- Closing part of a bypass valve, which lets helium back to the return side when the pressure difference nears 16 bar.
- Datum: the sharp upper edge of a 5 mm hole in a brass block. The part stands upright on it, in a 14.5 mm chamber.
- A screwed cap ends 26.5 mm above the datum. A 5 mm blind hole in its end, 14 mm deep, is there to guide the part.
- A coil spring, 10.5 mm outside and 8.1 inside, fills the last 21 mm below the cap and pushes down with 31 N, or 39 N with the valve open.
- When open, it must pass as much as the 5 mm hole does.
- Clean helium with traces of oil. It may stay shut for months. 300 a year.

A 90° cone centres itself on the hole's edge and needs no matching seat. The steady 31 N rests on a thin line of contact, where a plastic could creep, so I turn it from 303 stainless, which cuts freely.

The head is 12 mm across. It carries the spring, and leaves 52 mm² round it in the chamber, against the hole's 20. Above it a 7.5 mm shoulder keeps the spring central, and a 4.9 mm stem slides in the cap with 0.1 mm of play.

The stem's length sets the lift: its end stands 3 mm from the bottom of the cap's hole when the valve is shut. At that lift the cone clears the edge by 28 mm² of passage, more than the hole itself. The stem is 11 mm deep in the cap when shut, so it can't tip.

The cone's point is cut off at 3 mm diameter.

The part in build123d (millimetres):

```python
"""Valve poppet, upright. z = 0 is where the cone's point would be, 2.5 below the edge of the hole on which it rests."""

from build123d import *

LEAD_IN = 0.5  # chamfer on the stem's end
POPPET_HEAD = 8
POPPET_STEM = 5
POPPET_L = 40
POPPET_TIP, SPRING_GUIDE_L = 3, 16
BYPASS_POPPET = (12, 7.5, 0.1)  # head, spring's guide, play of the stem


def turned(*corners, mode=Mode.ADD):
    """A section given as diameter, height, revolved about z."""
    with BuildSketch(Plane.XZ, mode=Mode.PRIVATE) as section:
        Polygon(*[(d / 2, z) for d, z in corners], align=None)
    revolve(section.sketch, Axis.Z, mode=mode)


def poppet_outside(size):
    """From the stem's end to the tip of the 90 degree cone."""
    head, guide, play = size
    stem, step = POPPET_STEM - play, POPPET_HEAD + SPRING_GUIDE_L
    return [(stem - 2 * LEAD_IN, POPPET_L), (stem, POPPET_L - LEAD_IN), (stem, step), (guide, step - 1), (guide, POPPET_HEAD),
            (head, POPPET_HEAD), (head, head / 2), (POPPET_TIP, POPPET_TIP / 2)]


size = BYPASS_POPPET

with BuildPart() as poppet:
    turned((0, POPPET_L), *poppet_outside(size), (0, POPPET_TIP / 2))

result = poppet.part
```
